Hot air from a 1,200 W resistor leaves through this lid, which an installer removes with a screwdriver or nut driver to reach the wiring. It closes a box whose side walls have outer faces 254 mm apart and end at z = 125.2 mm above the base; the end plates' outer faces are at x = ±152.5 and their tops at z = 112. Four 4.8 mm tapping screws enter the side walls at x = ±114, z = 116.5. The heating elements lie between x = -116 and 72 and within y = ±103. At least 150 cm² must be open, yet no gap may pass a 12 mm finger, and the top may not rise above z = 140. Indoor use, 1,500 a year.

Open area comes first. Three banks of 17 slots, 61 x 6 mm, give 51 x 61 x 6 = 187 cm², above the 150 asked, and 6 mm stops a finger. The banks centre on x = -22, over the elements, so there are no slots over the wiring end. Webs of 7 mm between slots and 6 mm between banks keep it stiff.

I make it from 1.2 mm galvanised steel on a turret punch, which repeats one slot tool, punched with the outside up so that burrs face in. Four lips, 17.5 mm deep, are then folded down.

Inside, the long lips are 254.4 mm apart: 0.2 mm of play a side over the walls. The 315 mm length leaves a 3.8 mm gap outside each end plate, and the lips overlap the plates' tops by 2.5 mm. Corners are left open with small reliefs, so nothing needs welding. Screw holes are 6 mm. Four 5.5 mm holes sit near the top's corners.

The part in CadQuery (millimetres):

```python
"""Cover. Its top face lies on z = 0."""

import cadquery as cq

WIDTH = 254
HEIGHT = 127
T = 1.2
BEND_R = 1.2
KNEE = BEND_R + T
COVER_PLAY = 0.2
COVER_L, COVER_W, LIP, LIP_GAP = 315, WIDTH + 2 * (COVER_PLAY + T), 17.5, 0.2
COVER_SCREW_X, COVER_SCREW_Z = 114, 116.5
COVER_HOLE_X, COVER_HOLE_Y = 264, 211
CASE_HOLE = 6
CLEAR_D = 5.5
BANK_X, BANKS, BANK_PITCH = -22, 3, 67
SLOT_L, SLOT_W = 61, 6
COVER_SLOTS, COVER_SLOT_PITCH = 17, 13

cover = (
    cq.Workplane("XY", origin=(0, 0, -LIP))
    .box(COVER_L, COVER_W, LIP, centered=(True, True, False))
    .faces(">Z").edges().fillet(KNEE)
    .faces("<Z").shell(-T)
)

# open corners and their reliefs
corners = cq.Workplane("XY").rarray(COVER_L, COVER_W, 2, 2)
cover = cover.cut(corners.box(2 * (T + LIP_GAP), 2 * (T + LIP_GAP), 2 * LIP, combine=False))
cover = cover.cut(corners.box(2 * KNEE, 2 * KNEE, 2 * KNEE, combine=False))

slots = (
    cq.Workplane("XY", origin=(BANK_X, 0, 0))
    .rarray(BANK_PITCH, COVER_SLOT_PITCH, BANKS, COVER_SLOTS)
    .rect(SLOT_L, SLOT_W)
    .extrude(-T)
)
holes = (
    cq.Workplane("XY")
    .rarray(COVER_HOLE_X, COVER_HOLE_Y, 2, 2)
    .circle(CLEAR_D / 2)
    .extrude(-T)
)
case_holes = (
    cq.Workplane("XZ")
    .pushPoints([(s * COVER_SCREW_X, COVER_SCREW_Z - HEIGHT) for s in (-1, 1)])
    .circle(CASE_HOLE / 2)
    .extrude(COVER_W, both=True)
)

result = cover.cut(slots).cut(holes).cut(case_holes)
```
